Two identical contact faces meet inside each vacuum interrupter of a three-pole, 12 kV circuit breaker, which makes 9,000 a year. Each sits on the rim of a slotted copper cup, 56 mm outside and 40 mm inside, and faces its twin on the same axis; closed, they are pressed together with 3,100 N and carry 1,250 A, and open, they stand 10 mm apart and hold off 75 kV impulses. They must break 31.5 kA without welding and last 10,000 operations in high vacuum, inside a metal shield of 71.2 mm bore.

This face has to conduct like copper and yet part cleanly after an arc. Copper carries the current, and chromium grains resist welding and wear. The two metals hardly dissolve in each other when solid, so I press and sinter the disc from mixed powder and turn both faces flat.

It is a plain disc, 56 mm across like the cup, and 4 mm thick. It covers the cup's rim without overhang, and leaves 7.6 mm to the shield. The two rims stand opposite each other, so the force passes straight through the discs. On the flat ring above the rim it makes 3,100 / (π x (26² - 20²)) = 3.6 MPa.

With the contacts open, an impulse puts 75 / 10 = 7.5 kV on each millimetre of the gap. The edge of the contact face therefore has a 2 mm radius, since a sharp corner would raise the field there. The back stays square, to lie fully on the cup.

The part in OpenSCAD (millimetres):

```openscad
// Contact.

$fn = 96;

CONTACT_D = 56;
CONTACT_T = 4;
EDGE_R = 2;

// The half section (r, z) of a round piece.
module half_section() {
    steps = $fn / 4;
    polygon(concat(
        [[0, 0]],
        [for (k = [0 : steps])
            let (a = -90 + 90 * k / steps)
            [CONTACT_D / 2 - EDGE_R + EDGE_R * cos(a), EDGE_R + EDGE_R * sin(a)]],
        [[CONTACT_D / 2, CONTACT_T], [0, CONTACT_T]]
    ));
}

rotate_extrude($fn = 192) half_section();
```
